This leg is one of a crossing pair at the front of a folding chair, used indoors; 6,000 are needed a year. Measured from its pivot, a 6 mm rivet, the foot ends 215 mm to one side and 244 mm below, in a glide for a 14 mm bore. An 18 mm stretcher meets it 31 mm above that end. On the other side, also 215 mm out, a 16 mm seat-rail stud meets it 224 mm up, and a buffer with a 4 mm pin enters its outer face 229 mm up. A cap with a 14.5 mm stem, 5 mm long, closes the top within 240 mm of the pivot's height. Both ends stand upright, and washers and buffer are hollowed for an 18 mm round. The foot takes 275 N upward; the rail end takes 275 N down and 528 N inward.

The foot's 275 N acts 215 mm from the pivot, so the leg must carry 59 Nm there. Steel tube E355, 18 × 2 mm, has a section modulus of 363 mm³ and sees 163 MPa against a yield of 355. Its 14 mm bore also takes the glide.

The tube is draw-bent four times at one 36 mm radius. That gives upright ends, two diagonals at 34° and an upright waist. The waist keeps 48 mm of straight tube, so the 6.2 mm pivot hole is clear of the bends. The hole runs across the bending plane and lies on the neutral axis, where it weakens the tube least.

The buffer's 4 mm hole goes through the outer wall only. The top is reamed to 14.5 mm, 5.5 mm deep, after welding, because the weld pulls the bore out of round. This leaves 1.75 mm of wall round the cap.

CAD program (CadQuery, mm):

```python
"""Front leg. Origin on the centre pivot; the foot lies to -y, the top to +y."""

from math import radians, tan
import cadquery as cq

TUBE_D = 18
TUBE_R = TUBE_D / 2
THICK_WALL = 2  # legs and stretchers
BEND_R = 36
RIVET_HOLE_D = 6.2
SPREAD = 215  # from the middle to a foot, and to a rail
FOOT_Z = 12
PIVOT_Z = 256
LEG_TOP_Z = 493
WAIST, LEG_SLOPE = 86, 34
KNEE = WAIST / 2 + SPREAD * tan(radians(LEG_SLOPE))
LEG_CORNERS = [(-SPREAD, FOOT_Z - PIVOT_Z), (-SPREAD, -KNEE), (0, -WAIST / 2),
               (0, WAIST / 2), (SPREAD, KNEE), (SPREAD, LEG_TOP_Z - PIVOT_Z)]
CAP_SEAT_D, CAP_SEAT_L = 14.5, 5.5  # reamed in each leg's top once the frame is welded and brazed
BUFFER_Z = 485
BUFFER_PIN_D = 4


def bent_tube(corners, radius, wall):
    """A tube that starts upright, with a rivet hole along x through the origin."""
    centre = cq.Wire.makePolygon([cq.Vector(0, y, z) for y, z in corners]).fillet(radius)
    tube = (
        cq.Workplane("XY", origin=(0, *corners[0]))
        .circle(TUBE_R)
        .circle(TUBE_R - wall)
        .sweep(cq.Workplane(obj=centre))
    )
    rivet_hole = cq.Workplane("YZ").circle(RIVET_HOLE_D / 2).extrude(TUBE_D, both=True)
    return tube.cut(rivet_hole)


buffer_hole = (
    cq.Workplane("XZ", origin=(0, SPREAD, BUFFER_Z - PIVOT_Z))
    .circle(BUFFER_PIN_D / 2)
    .extrude(-TUBE_D)
)
cap_seat = (
    cq.Workplane("XY", origin=(0, *LEG_CORNERS[-1]))
    .circle(CAP_SEAT_D / 2)
    .extrude(-CAP_SEAT_L)
)

result = bent_tube(LEG_CORNERS, BEND_R, THICK_WALL).cut(buffer_hole).cut(cap_seat)
```
